- Seals a screwed wall panel against the steel frame behind it, round a blower bay under slight suction.
- Datum: u = 0 on the panel's centreline, v = 0 at the lower edge of the bay's opening.
- Opening: 624 wide and 493 high, with a notch 124 wide in the middle of its top edge that reaches v = 507.
- Panel: u = ±330, v = -40 to 524.
- Sixteen M4 screws: u = ±75 and ±225 at v = -9 and 502; u = ±321 at v = 25, 175, 325 and 475.
- Each screw clamps through a metal spacer, 7 mm across and 2.8 long, which must stay with the panel when it is taken off.
- The thin panel must not bulge between screws.
- It is wiped with 70% isopropanol at its edge. 600 a year.

A bulging panel is the risk, so the seal must be soft and narrow. I use closed-cell EPDM sponge, 4 mm thick. The spacers stop it at 2.8 mm, a squeeze of 30%. The strip is only 8 mm wide, so at about 25 kPa it pushes back with some 0.2 N per millimetre.

The ring is cut in one piece with a steel-rule die, so it has no joints to leak, and its adhesive back keeps it on the panel. Its inner edge is 1 mm outside the opening. Along the top it runs straight across above the notch, from v = 508 to 516, and doesn't follow the notch's corners.

Each screw gets a 15 mm square ear joined to the strip. The holes are 6.5 mm, so the 7 mm spacers grip in the sponge and come away with the panel. All corners have a 2 mm radius against tearing.

CAD program (CadQuery, mm):

```python
"""Lower panel gasket. The origin is the middle of the panel's back, at u = 0 and v = 242; z runs toward the frame.
The heights below count from the ground, where v = 0 lies at 90."""

import cadquery as cq

FOAM = 4  # gaskets of closed-cell EPDM sponge, 25 kPa at 25%, free
SPACER_D, SPACER_GRIP = 7, 0.5  # pushed into the gaskets, round each panel screw
TREAD_Z = 50
SEAM = 2
LOWER_SEAM_Z = 615
PANEL_W = 660
BAY_W = 624  # width of the bay's opening
LOWER_PANEL, LOWER_BAY = (TREAD_Z, LOWER_SEAM_Z - SEAM / 2), (90, 597)
EDGE_SCREW_Y = (PANEL_W + BAY_W) / 4
LOWER_SCREWS = [(y, z) for y in range(-225, 226, 150) for z in (81, 592)] + [(y, z) for y in (-EDGE_SCREW_Y, EDGE_SCREW_Y) for z in range(115, 566, 150)]  # they keep its gasket squeezed by 25%
GASKET_W, GASKET_SETBACK, GASKET_EAR = 8, 1, 15  # a strip round each opening, which pushes back with 0.22 N a mm, and an ear round each screw


def middle(span):
    return (span[0] + span[1]) / 2


def wall_gasket(span, screws, bay_width, bays):
    """Runs round one opening, or a column of them, behind the panel that covers span."""
    reach, rim = (bays[0][0], bays[-1][1]), 2 * (GASKET_SETBACK + GASKET_W)
    ears = [(y, z - middle(span)) for y, z in screws]
    strip = (
        cq.Workplane("XY")
        .center(0, middle(reach) - middle(span))
        .rect(bay_width + rim, reach[1] - reach[0] + rim)
        .extrude(FOAM)
    )
    for bay in bays:
        opening = (
            cq.Workplane("XY")
            .center(0, middle(bay) - middle(span))
            .rect(bay_width + 2 * GASKET_SETBACK, bay[1] - bay[0] + 2 * GASKET_SETBACK)
            .extrude(FOAM)
        )
        strip = strip.cut(opening)
    return (
        strip
        .union(cq.Workplane("XY").pushPoints(ears).rect(GASKET_EAR, GASKET_EAR).extrude(FOAM))
        .edges("|Z")
        .fillet(2)
        .faces(">Z")
        .workplane(origin=(0, 0, 0))
        .pushPoints(ears)
        .hole(SPACER_D - SPACER_GRIP)
    )


result = wall_gasket(LOWER_PANEL, LOWER_SCREWS, BAY_W, [LOWER_BAY])
```
